This cap closes the plate end of a small air cylinder, guides three rods and stops the piston. The barrel's end face is z = 0, outward positive; the M5 port faces −y.

- Barrel: 39.5 mm square, 25 mm bore with a 0.9 mm lead-in, sealed by a 23 × 1 O-ring. Every face but the port's has a T-slot for switches, which must run on through the cap: 6.5 × 3.2 mm under a 5.1 mm throat, its floor 14 mm from the axis. M8 × 1 threads at (13, −13) and (−13, 13) take screws with 8 × 19 mm shanks and 11 × 5 mm heads.
- Centre rod: 10 mm, in a 10 × 12 × 8 bush. Its seal is 15 mm across and 3.1 mm high, with a 12.3 mm wiper base above.
- Side rods at (13, 13) and (−13, −13): bushes 10 mm across, 12.4 mm long, with 11 × 1 mm flanges against the barrel.
- Piston at full stroke: its 20.4 mm buffer lands at z = 0, its 24.4 mm rim stands at −3.8.

Stay below z = 15.9, where the rod's flats begin. Pressure is 10 bar, stopping force about 3,500 N. We need 10,000 a year.

The outline repeats along the part, so I saw it from an extruded 6063-T6 profile, 40 mm square. Spigot, buffer recess, bush seat and seal groove are turned in one chucking, which keeps rod and bore in line.

The centre sets the thickness: 8.1 mm of bush seat, a 0.9 mm land, a 3.5 mm seal groove and a 1 mm mouth make 13.5 mm.

The spigot is 24.95 mm across and 3 mm long. Its O-ring groove starts 1 mm from the joint, past the lead-in, and its 23.4 mm root squeezes the ring by a fifth. A 21.6 mm recess leaves the buffer room to bulge.

The screw holes are 8.1 mm, so the plain necks clock the cap, and 5.2 mm deep seats sink the heads. Air turns from the port through a 2.5 mm passage and comes out beside the bush, on the pressure side of the rod seal. The cap is anodised.

CAD program (CadQuery, mm):

```python
"""Front cap. The joint face lies at z = 0, the spigot below it."""

import math
import cadquery as cq

BORE = 25  # H8 once anodised
STROKE = 15
WIDTH = 40
CAP_T = 13.5
BARREL_L = 27.5
CORNER_PITCH = 26  # mounting square TG of ISO 21287, bore 25
FLANK_R = 14  # the side faces ease toward the corners
FLANK_DROP = 2.2
DIE_R = 0.4
SLOT_FLOOR = 14  # from the axis
SLOT_MOUTH = 6.8  # at the outer face
SLOT_THROAT = 5.1
SLOT_W = 6.5
SLOT_H = 3.2
SLOT_LIP = 1.2
SLOT_R = 0.3
NOTCH_W = 8.5
EDGE_BREAK = 0.2
LEAD_IN = 0.3
DRILL_POINT = 140
JIG_DRILL_POINT = 118
M5 = (5, 0.8)
BORE_LEAD = 0.9  # 20 degree lead-in for the seals, after ISO 3601-2
SPIGOT_D = BORE - 0.05
SPIGOT_L = 3
SPIGOT_CHAMFER = 0.1
RECESS_D = 21.6  # in the spigot; a buffer lands on its floor
O_GROOVE_D = 23.4
O_GROOVE_W = 1.4
O_GROOVE_AT = BORE_LEAD + 0.1  # from the cap's joint face, wholly past the lead-in
COLLAR_SEAT_D = 12
COLLAR_SEAT_DEPTH = 5.2
COLLAR_HOLE_D = 8.1  # the screws' plain necks clock the cap
PORT_OFFSET = 2.6  # M5 ports, EE of ISO 21287
PORT_THREAD_L = 5.5
PORT_DRILL_L = 7
AIRWAY_D = 2.5
AIRWAY_Y = 9.1  # where the front airway turns toward the piston
ROD_PASSAGE_D = 10.4
SEAL_GROOVE_D = 15
SEAL_GROOVE_W = 3.5
SEAL_MOUTH_D = 12.5
SEAL_MOUTH_L = 1
ROD_BUSH_OD = 12
ROD_BUSH_SEAT = 8.1
GUIDE_BUSH_OD = 10
FLANGE_SEAT_D, FLANGE_SEAT_DEPTH = 11.2, 1.1
PISTON_FLANGE_T = 0.8
PISTON_GROOVE_W = 2.5
GUIDE_RING_T = 1.5
MAGNET_PLAY = 0.1  # keeps the nut's preload off magnet and guide ring
BUFFER_T = 3
BUFFER_ROOM = 0.8  # from the piston's rim to a spigot; 0.3 J with 10 bar and the payload behind it squash a buffer by 0.7
FRONT_CAP_Z = CAP_T + BARREL_L
PISTON_Z = CAP_T + SPIGOT_L + BUFFER_ROOM + MAGNET_PLAY  # where piston and nut meet
PISTON_RIM_L = GUIDE_RING_T + PISTON_GROOVE_W + PISTON_FLANGE_T
PISTON_FACE = PISTON_RIM_L + BUFFER_ROOM
FRONT_RECESS_DEPTH = PISTON_Z + PISTON_FACE + BUFFER_T + STROKE - (FRONT_CAP_Z - SPIGOT_L)
FRONT_FLOOR = FRONT_RECESS_DEPTH - SPIGOT_L  # from the front cap's joint face
PORT_Z = CAP_T / 2
GUIDE_SPOTS = [(s * CORNER_PITCH / 2, s * CORNER_PITCH / 2) for s in (1, -1)]
COLLAR_SPOTS = [(x, -y) for x, y in GUIDE_SPOTS]
FRONT_AIRWAY_L = WIDTH / 2 - AIRWAY_Y + AIRWAY_D / 5
FRONT_RISER_L = PORT_Z - FRONT_FLOOR + AIRWAY_D / 2
TURNED_OVER, FACING_OUT = (180, 0, 0), (90, 0, 0)


def tan(degrees):
    return math.tan(math.radians(degrees))


def core_d(thread):
    """Tap drill of a thread."""
    return thread[0] - thread[1]


def point_l(d, angle=DRILL_POINT):
    """Length of a drill's point."""
    return d / 2 / tan(angle / 2)


def revolved(points):
    """The solid of an outline of (radius, z) points, turned about z."""
    return cq.Workplane("XZ").polyline(points).close().revolve(360, (0, 0), (0, 1))


def drilled(d, depth, angle=DRILL_POINT):
    """A blind hole down from z = 0, with the drill's point."""
    return revolved([(0, 0), (d / 2, 0), (d / 2, -depth), (0, -depth - point_l(d, angle))])


def tapped(thread, thread_l, hole_l):
    """A blind tapped hole down from z = 0, with a chamfered mouth."""
    major, core = thread[0] / 2, core_d(thread) / 2
    return revolved(
        [
            (0, 0),
            (major + LEAD_IN, 0),
            (major, -LEAD_IN),
            (major, -thread_l),
            (core, -thread_l),
            (core, -hole_l),
            (0, -hole_l - point_l(2 * core)),
        ]
    )


def rims(body, z, *diameters):
    """The round edges of these diameters at a height."""
    return body.edges("%CIRCLE").filter(
        lambda e: abs(e.Center().z - z) < 1e-3 and any(abs(2 * e.radius() - d) < 1e-3 for d in diameters)
    )


def sensor_slot(depth):
    """One side of the body's slot, from its floor outward."""
    return [(0, SLOT_W / 2), (SLOT_H, SLOT_W / 2), (SLOT_H, SLOT_THROAT / 2), (SLOT_H + SLOT_LIP, SLOT_THROAT / 2), (depth, SLOT_MOUTH / 2)]


def profile(width, length):
    """The extruded body: a flat port face and three faces with a slot each."""
    half = width / 2
    corner = half - FLANK_DROP
    straight = half - math.sqrt(FLANK_R**2 - (FLANK_R - FLANK_DROP) ** 2)
    body = (
        cq.Workplane("XY")
        .moveTo(-corner, -half)
        .lineTo(corner, -half)
        .radiusArc((half, -straight), -FLANK_R)
        .lineTo(half, straight)
        .radiusArc((corner, half), -FLANK_R)
        .lineTo(-corner, half)
        .radiusArc((-half, straight), -FLANK_R)
        .lineTo(-half, -straight)
        .radiusArc((-corner, -half), -FLANK_R)
        .close()
        .extrude(length)
        .edges("|Z and (>Y or <Y)")
        .fillet(DIE_R)
    )
    side = sensor_slot(half - SLOT_FLOOR)
    slot = (
        cq.Workplane("XY", origin=(SLOT_FLOOR, 0, 0))
        .polyline([(x, -y) for x, y in side] + side[::-1])
        .close()
        .extrude(length)
    )
    for angle in (0, 90, 180):
        body = body.cut(slot.rotate((0, 0, 0), (0, 0, 1), angle))
    return (
        body.edges("|Z")
        .filter(lambda e: min(abs(e.Center().x), abs(e.Center().y)) < NOTCH_W)
        .fillet(SLOT_R)
    )


def spigot():
    # Centres a cap in the bore and carries its O-ring; it hangs below the joint face
    groove = (
        cq.Workplane("XY", origin=(0, 0, -O_GROOVE_AT))
        .circle(BORE / 2)
        .circle(O_GROOVE_D / 2)
        .extrude(-O_GROOVE_W)
    )
    return (
        cq.Workplane("XY")
        .circle(SPIGOT_D / 2)
        .extrude(-SPIGOT_L)
        .faces("<Z")
        .edges()
        .chamfer(SPIGOT_CHAMFER)
        .cut(groove)
    )


def port(airway_l):
    """An M5 port with the airway behind it."""
    return tapped(M5, PORT_THREAD_L, PORT_DRILL_L).union(drilled(AIRWAY_D, airway_l, JIG_DRILL_POINT))


cap = profile(WIDTH, CAP_T).faces(">Z").edges().chamfer(EDGE_BREAK).union(spigot())

# Buffer recess, bush seat, seal groove and wiper mouth
seal_top = CAP_T - SEAL_MOUTH_L
cap = cap.cut(
    revolved(
        [
            (0, -SPIGOT_L),
            (RECESS_D / 2 + EDGE_BREAK, -SPIGOT_L),
            (RECESS_D / 2, -SPIGOT_L + EDGE_BREAK),
            (RECESS_D / 2, FRONT_FLOOR),
            (ROD_BUSH_OD / 2 + LEAD_IN, FRONT_FLOOR),
            (ROD_BUSH_OD / 2, FRONT_FLOOR + LEAD_IN),
            (ROD_BUSH_OD / 2, FRONT_FLOOR + ROD_BUSH_SEAT),
            (ROD_PASSAGE_D / 2, FRONT_FLOOR + ROD_BUSH_SEAT),
            (ROD_PASSAGE_D / 2, seal_top - SEAL_GROOVE_W),
            (SEAL_GROOVE_D / 2, seal_top - SEAL_GROOVE_W),
            (SEAL_GROOVE_D / 2, seal_top),
            (SEAL_MOUTH_D / 2, seal_top),
            (SEAL_MOUTH_D / 2, CAP_T - LEAD_IN),
            (SEAL_MOUTH_D / 2 + LEAD_IN, CAP_T),
            (0, CAP_T),
        ]
    )
)

# Collar screws from above, guide bushes from below
cap = (
    cap.copyWorkplane(cq.Workplane("XY", origin=(0, 0, CAP_T)))
    .pushPoints(COLLAR_SPOTS)
    .cboreHole(COLLAR_HOLE_D, COLLAR_SEAT_D, COLLAR_SEAT_DEPTH)
)
cap = cap.cut(cq.Workplane("XY").pushPoints(GUIDE_SPOTS).circle(GUIDE_BUSH_OD / 2).extrude(CAP_T))
cap = cap.cut(cq.Workplane("XY").pushPoints(GUIDE_SPOTS).circle(FLANGE_SEAT_D / 2).extrude(FLANGE_SEAT_DEPTH))
cap = rims(cap, FLANGE_SEAT_DEPTH, GUIDE_BUSH_OD).chamfer(LEAD_IN)
cap = rims(cap, CAP_T, COLLAR_SEAT_D, GUIDE_BUSH_OD).chamfer(EDGE_BREAK)

port_at = cq.Location((-PORT_OFFSET, -WIDTH / 2, PORT_Z), FACING_OUT)
cap = cap.cut(cq.Workplane(obj=port(FRONT_AIRWAY_L).val().moved(port_at)))
# The airway opens beside the rod bush, behind the rod seal
riser_at = cq.Location((-PORT_OFFSET, -AIRWAY_Y, FRONT_FLOOR), TURNED_OVER)
cap = cap.cut(cq.Workplane(obj=drilled(AIRWAY_D, FRONT_RISER_L, JIG_DRILL_POINT).val().moved(riser_at)))

result = cap
```
